- Closes the top of a robot's dust and water box for good; the user must see the water level. 100,000 a year.
- Datum: the box's rim; x from the midline, y forward from the robot's centre.
- Outline: half width 95 at y −41, widening 5° rearward, closed by radius 173.5.
- Water tank: rear part, behind y −116, but left of x −66.5 only behind y −129 (pump's room), and without the latch's pocket, x ±39.5 behind y −139; wall 2 thick; must stay tight.
- The pump's tube leaves the tank through a rubber grommet, 3 thick, in a notch 6.4 wide in the rim at x −67.5, y −120.5; the cover presses on it.
- Left open: a hinged lid, 134.4 wide (131.2 behind y −96.8, where the cover keeps its hinge pins down), y −112.6 to the front edge; a latch and its retainer, x ±37, y −168 to −141.5.
- The wall under the lid's right edge, x 66 to 68.5, is open to the rim for air from y −105 to −46; the lid needs a seat there.
- Posts for 2.2 screws at (−78, −52), (−58, −127), (30, −127), (−47, −153), (91.5, −126), tops 2 below the rim.
- A rubber fill plug, 21 wide, bent along radius 155 from −69° to −60°, is 1.8 thick and may stand 0.3 proud; its stopper fits a 13 hole at −60°, and its tether's stud, through which the tank breathes, a 4 hole at −69°.
- A cleaning comb, 11 × 63 × 2, is stored at x 84, y −80.5.
- Robot's ribs pass 2.8 above the rim.
- Washed often.

The cover has to be clear, tight and flat enough to pass under the ribs. It is moulded in PC, 2 mm thick, which leaves 0.8 mm above it.

A tongue 1.8 mm deep goes into the tank with 0.1 mm of play and locates the cover. Over the tank's 2 mm rim the cover has a ridge, 0.6 mm wide and 0.35 mm high, that melts in ultrasonic welding. Four of the five screw posts stand in the water, so each gets a ring of the same ridge. The screws hold the cover down as well; their heads sink 2.4 mm into bosses that reach down to the posts.

The plug's seat is 1.5 mm deep, with the floor carried down below it, so the plug stands only 0.3 mm proud. A dimple at the plug's front edge, at radius 144 and −62°, lets a fingernail under. It is 12 mm long, 6 mm wide and 2.3 mm deep, which is 0.8 mm deeper than the plug's underside; a boss of 14 × 8 mm that reaches 1.5 mm below the rim leaves it a floor of 1.2 mm. A dimple 1.1 mm deep would need no boss, but would end 0.4 mm above the plug's underside; and at the plug's right end, a dimple 6 mm across would leave only 0.03 mm of plastic beside the nearest screw's recess. The 13 mm hole has a collar 5 mm deep for the stopper to seal in. The comb's pocket has a floor of its own, so it doesn't open the box.

CAD program (FreeCAD, mm):

```python
"""Cassette cover, in its place in the robot: z counts from the floor under the robot, so the box's rim lies at z = 65.5."""

import FreeCAD as App
import Part
from FreeCAD import Vector
from math import cos, degrees, radians, sin, sqrt, tan

WALL = 2.5
THIN = 2.0
DRAFT = 1.0
VESTIGE = 0.5  # the most that a gate's vestige stands proud
CORNER_R = 1
GLUE = 0.1
SMALL_CLEAR = 2.5
BIN_Y = -41
BIN_X = 95
BIN_R = 173.5
BIN_TAPER = 5
BIN_TOP_Z = 65.5
COVER_Z = BIN_TOP_Z + THIN
DUST_X, DUST_Y, PUMP_BAY_Y = 66, -114, -127
TANK_R = 1.7  # the tank's corners at its rim, where the cover's tongue follows them
AIR_WAY_Y = (-105, -46)
HINGE_Y = -108.8
HINGE_Z = 63.7
LID_GAP = 0.35
NOTCH_X = 37.5
NOTCH_Y = -141
CATCH_X = 14
CATCH_Y = (-152.5, -146)
RETAINER_SCREWS, RETAINER_TONGUE = [(-32, -155), (32, -155)], (21.5, -168)
COVER_SCREWS = [(-78, -52), (-58, -127), (30, -127), (-47, -153), (91.5, -126)]
WELD_RIDGE, WELD_RIDGE_ANGLE = (0.6, 0.35), 35  # the energy director for the ultrasonic weld
PLUG_R, PLUG_ANGLES, PLUG_W, FILL_D = 155, (-69, -60), 21, 13
NAIL_R, NAIL_ANGLE, NAIL = 144, -62, (6, 12)  # the dimple for a fingernail, at the plug's front edge
TOOL_X, TOOL_Y, TOOL_W = 84, (-112, -49), 11
INTAKE_Y = -120.5
GROMMET_D = 6.4
UP = Vector(0, 0, 1)


def lean(height, angle):
    return height * tan(radians(angle))


def polar(r, angle):
    return r * cos(radians(angle)), r * sin(radians(angle))


def bin_side(y):
    """The cassette's half width at its top."""
    return BIN_X + lean(BIN_Y - y, BIN_TAPER)


def about(size, middle=0):
    return middle - size / 2, middle + size / 2


def prism(edges, zs):
    """Fills a closed outline, drawn at z = 0, from the first z to the second."""
    return Part.Face(Part.Wire(edges)).extrude(UP * (zs[1] - zs[0])).translated(UP * zs[0])


def carried(edges, section):
    """Carries a section of (outward, z) points around a counterclockwise outline with tangent corners."""
    solids = []
    for edge in edges:
        first, last = edge.FirstParameter, edge.LastParameter
        start = edge.valueAt(first)
        outward = edge.tangentAt(first).cross(UP)
        points = [start + outward * u + UP * z for u, z in section]
        face = Part.Face(Part.makePolygon(points + points[:1]))
        if isinstance(edge.Curve, Part.Circle):
            solids.append(face.revolve(edge.Curve.Center, edge.Curve.Axis, degrees(last - first)))
        else:
            solids.append(face.extrude(edge.valueAt(last) - start))
    return solids


def block(xs, ys, zs, r=0):
    """A rectangular block, with its upright edges rounded by r."""
    box = Part.makeBox(abs(xs[1] - xs[0]), abs(ys[1] - ys[0]), abs(zs[1] - zs[0]), Vector(min(xs), min(ys), min(zs)))
    if r:
        box = box.makeFillet(r, [e for e in box.Edges if e.BoundBox.ZLength > 0.1 and e.BoundBox.XLength < 0.01 and e.BoundBox.YLength < 0.01])
    return box


def posts(points, d, zs, taper):
    """Round bosses or cored holes: d across at the first z, narrowing toward the second."""
    height = abs(zs[1] - zs[0])
    way = Vector(0, 0, 1 if zs[1] > zs[0] else -1)
    return [Part.makeCone(d / 2, d / 2 - lean(height, taper), height, Vector(x, y, zs[0]), way) for x, y in points]


def holes(points, d, zs):
    return [Part.makeCylinder(d / 2, zs[1] - zs[0], Vector(x, y, zs[0])) for x, y in points]


def obround(wide, long, zs, taper=0):
    """An obround block along y, true to size at the first z and drafted toward the second."""
    r = wide / 2
    r_end = r - lean(abs(zs[1] - zs[0]), taper)
    y = long / 2 - r
    section = [Vector(-r, -y, zs[0]), Vector(r, -y, zs[0]), Vector(r_end, -y, zs[1]), Vector(-r_end, -y, zs[1])]
    middle = Part.Face(Part.makePolygon(section + section[:1])).extrude(Vector(0, 2 * y, 0))
    half = [Vector(0, y, zs[0]), Vector(r, y, zs[0]), Vector(r_end, y, zs[1]), Vector(0, y, zs[1])]
    end = Part.Face(Part.makePolygon(half + half[:1])).revolve(Vector(0, y, 0), UP, 180)
    return middle.multiFuse([end, end.rotated(Vector(0, 0, 0), UP, 180)]).removeSplitter()


def rounded(corners, rim):
    """Draws an outline through corners (x, y, r); neighbours that both lie on the rim's circle are joined along it."""
    points = [Vector(x, y, 0) for x, y, r in corners]
    on_rim = [abs(p.Length - rim) < 1e-6 for p in points]
    count = len(points)
    bends = []
    for k, corner in enumerate(points):
        r = corners[k][2]
        before, after = points[k - 1], points[(k + 1) % count]
        if on_rim[k]:
            rim_first = on_rim[k - 1]
            straight, curved = (after, before) if rim_first else (before, after)
            u = (straight - corner).normalize()
            side = UP.cross(u)
            if side.dot(curved - corner) < 0:
                side = side * -1
            q = corner + side * r
            along = q.dot(u)
            t = -along - sqrt(along ** 2 - q.dot(q) + (rim - r) ** 2)
            center = q + u * t
            start, end = corner + u * t, center * (rim / center.Length)
            if rim_first:
                start, end = end, start
        else:
            u, v = (before - corner).normalize(), (after - corner).normalize()
            half = u.getAngle(v) / 2
            center = corner + (u + v).normalize() * (r / sin(half))
            start, end = corner + u * (r / tan(half)), corner + v * (r / tan(half))
        middle = center + (start + end - center * 2).normalize() * r
        bends.append((start, middle, end))
    edges = []
    for k, (start, middle, end) in enumerate(bends):
        following = bends[(k + 1) % count][0]
        edges.append(Part.Arc(start, middle, end).toShape())
        if on_rim[k] and on_rim[(k + 1) % count]:
            edges.append(Part.Arc(end, (end + following).normalize() * rim, following).toShape())
        else:
            edges.append(Part.LineSegment(end, following).toShape())
    return edges


def bin_corner(inset):
    """The point where the cassette's side meets its round front."""
    slope = lean(1, BIN_TAPER)
    x = bin_side(0) - inset
    y = (slope * x - sqrt((1 + slope ** 2) * (BIN_R - inset) ** 2 - x ** 2)) / (1 + slope ** 2)
    return bin_side(y) - inset, y


def bin_plan(inset=0):
    """Draws the cassette's outline."""
    r = 4 - inset
    back = BIN_Y - inset
    x = bin_side(back) - inset
    front_x, front_y = bin_corner(inset)
    return rounded([(x, back, r), (-x, back, r), (-front_x, front_y, r), (front_x, front_y, r)], BIN_R - inset)


def tank_plan(inset=0):
    """Draws the water tank, between the dust room, the pump's room and the latch's pocket."""
    wall = THIN + inset
    nook, bend = TANK_R - inset, CORNER_R + wall
    rim = BIN_R - wall
    back, bay_y = DUST_Y - wall, PUMP_BAY_Y - wall
    bay_x = -DUST_X - WALL + wall
    notch_x, notch_y = NOTCH_X + wall, NOTCH_Y + wall
    notch_front = -sqrt(rim ** 2 - notch_x ** 2)
    front_x, front_y = bin_corner(wall)
    return rounded([
        (bin_side(back) - wall, back, nook),
        (bay_x, back, nook),
        (bay_x, bay_y, bend),
        (-(bin_side(bay_y) - wall), bay_y, nook),
        (-front_x, front_y, 4 - wall),
        (-notch_x, notch_front, nook),
        (-notch_x, notch_y, bend),
        (notch_x, notch_y, bend),
        (notch_x, notch_front, nook),
        (front_x, front_y, 4 - wall),
    ], rim)


def plug_plan(grow=0):
    r = PLUG_W / 2 + grow
    a, b = PLUG_ANGLES

    def at(radius, angle):
        return Vector(*polar(radius, angle), 0)

    return [
        Part.Arc(at(PLUG_R + r, a), at(PLUG_R + r, (a + b) / 2), at(PLUG_R + r, b)).toShape(),
        Part.Arc(at(PLUG_R + r, b), at(PLUG_R, b) + at(r, b + 90), at(PLUG_R - r, b)).toShape(),
        Part.Arc(at(PLUG_R - r, b), at(PLUG_R - r, (a + b) / 2), at(PLUG_R - r, a)).toShape(),
        Part.Arc(at(PLUG_R - r, a), at(PLUG_R, a) + at(r, a - 90), at(PLUG_R + r, a)).toShape(),
    ]


def nail_dimple(zs, grow=0, taper=0):
    """The dimple for a fingernail, which lies half under the plug's edge."""
    dimple = obround(NAIL[0] + 2 * grow, NAIL[1] + 2 * grow, zs, taper)
    return dimple.translated(Vector(NAIL_R, 0, 0)).rotated(Vector(0, 0, 0), UP, NAIL_ANGLE)


def retainer(zs, grow=0):
    x, y = RETAINER_SCREWS[1]
    bar = obround(10 + 2 * grow, 2 * x + 10 + 2 * grow, zs).rotated(Vector(0, 0, 0), UP, 90).translated(Vector(0, y, 0))
    tongue = block(about(2 * (RETAINER_TONGUE[0] + grow)), (RETAINER_TONGUE[1] - grow, y + grow), zs, 2)
    return bar.fuse(tongue).removeSplitter()


def lid(zs, grow=0):
    back = HINGE_Y + 12 - 2 * grow
    front = HINGE_Y - KNUCKLE_R - grow
    wide = block(about(2 * (DUST_X + 1.2 + grow)), (back, BIN_Y + grow), zs)
    narrow = block(about(2 * (DUST_X - 0.4 + grow)), (front, front + 20), zs)
    return wide.fuse(narrow).removeSplitter()


KNUCKLE_R = COVER_Z - HINGE_Z
FILLER, TETHER = polar(PLUG_R, PLUG_ANGLES[1]), polar(PLUG_R, PLUG_ANGLES[0])


def make_cassette_cover():
    # the plate: a drafted border around a plain core
    border = carried(bin_plan(), [(0, BIN_TOP_Z), (-lean(THIN, DRAFT), COVER_Z), (-3, COVER_Z), (-3, BIN_TOP_Z)])
    plate = prism(bin_plan(1.5), (BIN_TOP_Z, COVER_Z)).multiFuse(border).removeSplitter()
    plate = plate.makeFillet(1.2, [e for e in plate.Edges if e.BoundBox.ZMin > COVER_Z - 0.01])

    added = posts(COVER_SCREWS, 7.4, (BIN_TOP_Z, BIN_TOP_Z - THIN), DRAFT)
    added.append(prism(plug_plan(1.6), (BIN_TOP_Z, BIN_TOP_Z - 1.5)))
    added.append(nail_dimple((BIN_TOP_Z, BIN_TOP_Z - 1.5), 1))  # the floor under the nail's dimple
    added += posts([FILLER], FILL_D + 3.6, (BIN_TOP_Z, BIN_TOP_Z - 5), DRAFT)
    added.append(block(about(TOOL_W + 3.6, TOOL_X), (TOOL_Y[0] - 1.6, TOOL_Y[1] + 1.6), (BIN_TOP_Z, BIN_TOP_Z - 1.6), 4))
    # the tongue that locates the cover in the tank
    zs = BIN_TOP_Z, BIN_TOP_Z - 1.8
    tongue = prism(tank_plan(GLUE), zs).cut(prism(tank_plan(1.2), zs))
    added.append(tongue.cut(block(about(4, -DUST_X), about(GROMMET_D + 2, INTAKE_Y), zs)))
    # the ridges that melt into the tank's rim and into the screw posts that stand in the water; drawn as moulded
    wide, high = WELD_RIDGE
    tip = wide / 2 - lean(high, WELD_RIDGE_ANGLE)
    ridge = carried(tank_plan(-THIN / 2), [(-wide / 2, BIN_TOP_Z), (wide / 2, BIN_TOP_Z), (tip, BIN_TOP_Z - high), (-tip, BIN_TOP_Z - high)])
    added.append(ridge[0].multiFuse(ridge[1:]).removeSplitter())
    for x, y in COVER_SCREWS[1:]:
        base = Vector(x, y, BIN_TOP_Z - THIN)
        outer = Part.makeCone(2.2 + wide / 2, 2.2 + tip, high, base, Vector(0, 0, -1))
        added.append(outer.cut(Part.makeCone(2.2 - wide / 2, 2.2 - tip, high, base, Vector(0, 0, -1))))
    added.append(block((DUST_X, DUST_X + WALL), (AIR_WAY_Y[0] + 0.1, AIR_WAY_Y[1] - 0.1), (BIN_TOP_Z, BIN_TOP_Z - 1.4)))  # the lid's seat over the air's way
    cover = plate.multiFuse(added).removeSplitter()

    through = BIN_TOP_Z, COVER_Z
    cuts = [prism(plug_plan(0.2), (COVER_Z, COVER_Z - 1.5))]
    cuts.append(block(about(TOOL_W, TOOL_X), TOOL_Y, through, 2.4))
    cuts += posts([(TOOL_X, sum(TOOL_Y) / 2)], 3, (BIN_TOP_Z, BIN_TOP_Z - VESTIGE), 30)  # clears the vestige of the comb's gate
    cuts.append(lid(through, LID_GAP))
    cuts.append(retainer(through, 0.2))
    cuts.append(block(about(2 * CATCH_X + 1), (CATCH_Y[0] - 1, NOTCH_Y - 0.5), through))
    cuts += holes([FILLER], FILL_D, (BIN_TOP_Z - 5, COVER_Z))
    cuts += holes([TETHER], 4, (BIN_TOP_Z - 5, COVER_Z))
    cuts += posts(COVER_SCREWS, 4.8, (COVER_Z, COVER_Z - 2.4), DRAFT)
    cuts += holes(COVER_SCREWS, SMALL_CLEAR, (BIN_TOP_Z - THIN, COVER_Z))
    cuts.append(nail_dimple((COVER_Z, COVER_Z - 2.3), taper=DRAFT))  # for a nail under the plug, 0.8 deeper than its seat
    for tool in cuts:
        cover = cover.cut(tool)
    return cover.removeSplitter()


result = make_cassette_cover()
Part.show(result)
```
